Inside a starter solenoid's thin steel case, this piece carries the magnet's flux along the outside of the coil, from the case's floor to the end plate. The two faces are 56.2 mm apart. The case has a bore of 52.4 mm and an inner floor radius of 1.6 mm, and its 0.8 mm wall carries a little of the flux too. The coil's bobbin is 47.4 mm across. The plunger that the flux has to fill is 25.5 mm in diameter. When the case's lip is rolled over the end plate, this piece takes the thrust. One is needed in each of 100,000 solenoids a year.

Flux needs section, and the case's wall offers only 134 mm2 against the plunger's 511. Between bobbin and case there is room for 2.5 mm of steel. I use 2 mm strip, rolled to 52.2 mm outside, which adds 313 mm2 and leaves 0.4 mm round the bobbin.

Rolled DC01 strip wastes far less steel than a turned tube. The seam can stay open, 1 mm wide, because the flux runs along it and not across. The ends are faced to 56.2 mm, since this length sets where the end plate sits and both ends must bear.

A square outer corner would ride up the floor's radius and stand about 1 mm off the floor. A 1 mm chamfer cuts that to under 0.1 mm, which the thrust of rolling the lip should bed in. The piece is zinc plated.

The part in CadQuery (millimetres):

```python
"""Yoke."""

import cadquery as cq

FLANGE_T = 3
CAN_T = 0.8
YOKE_D, YOKE_T, YOKE_CHAMFER, YOKE_SEAM = 52.2, 2, 1, 1
PLATE_AT = 60
FLOOR_AT = FLANGE_T + CAN_T


seam = (
    cq.Workplane("XY")
    .box(YOKE_SEAM, YOKE_D, PLATE_AT, centered=(True, False, False))
    .translate((0, -YOKE_D, 0))
)

result = (
    cq.Workplane("XY")
    .circle(YOKE_D / 2)
    .circle(YOKE_D / 2 - YOKE_T)
    .extrude(PLATE_AT - FLOOR_AT)
    .faces("<Z")
    .edges(cq.selectors.RadiusNthSelector(-1))
    .chamfer(YOKE_CHAMFER)
    .cut(seam)
)
```
